Eight cables of 8 mm enter an outdoor control box from below, and this piece is the box's floor. It is welded under a U-shaped bracket 268 mm wide with a 6 mm back. Measured from the middle of the back's front face, a removable cover 272 mm wide reaches 168 mm forward, and its lower edge presses on a foam strip that needs 6 mm of floor outside the cover. Six cables come from sockets at +97, +66, +31, −4, −39 and −80 mm across; the other two arrive on the + side. Each uses an M16 × 1.5 gland, 19 mm across flats, with 8 mm of thread and no locknut. We need 120 a year.

The floor has to carry both the seal and the gland threads. It is a flat S235 plate, laser-cut and tapped, 284 × 180 mm. That puts it 6 mm outside the cover on three sides for the foam, and 6 mm back under the bracket for the weld. The two front corners are rounded to 10 mm.

It is 5 mm thick, so each gland gets a little over three turns of its 1.5 mm pitch; a 3 mm sheet would give only two. Six holes stand in a row 80 mm forward, each in line with its socket, so the leads don't cross. The other two are 115 mm forward, at +86 and +50 mm. The centres of neighbouring holes are at least 31 mm apart, which leaves about 9 mm between the corners of the glands.

The part in build123d (millimetres):

```python
"""Box floor."""

from build123d import *

GLAND = 16
CHEEK_Y, CHEEK_T = 60, 16
BOX_HALF = 134
BOX_FACE = 250
BOX_T = 2
BOX_BRACKET_T = 6
BOX_FLOOR_T = 5
DRIP_EDGE = 6
BOX_BACK = CHEEK_Y + CHEEK_T + BOX_BRACKET_T
LOWER_TERMINALS = {"supply": (-97, 2), "right pump": (-66, 5), "right valve": (-31, 6), "left pump": (4, 5), "left valve": (39, 6), "drive": (80, 4)}
BOX_GLANDS = {**{name: (-x, 80) for name, (x, _) in LOWER_TERMINALS.items()}, "limiter": (86, 115), "left stop": (50, 115)}
UP = (0, 0, 1)


def outline(points):
    with BuildSketch() as sketch:
        Polygon(*[p[:2] for p in points], align=None)
        for x, y, *radius in points:
            if radius:
                fillet(sketch.vertices().sort_by_distance((x, y, 0))[0], radius[0])
    return sketch.sketch


def lid_outline(over=0):
    half, deep = BOX_HALF + BOX_T + over, BOX_FACE - BOX_BACK + over
    return outline([(-half, -BOX_BRACKET_T), (half, -BOX_BRACKET_T), (half, deep, 4 + over), (-half, deep, 4 + over)])


with BuildPart() as floor:
    extrude(lid_outline(DRIP_EDGE), BOX_FLOOR_T, UP)
    with Locations(*BOX_GLANDS.values()):
        Hole(GLAND / 2)

result = floor.part
```
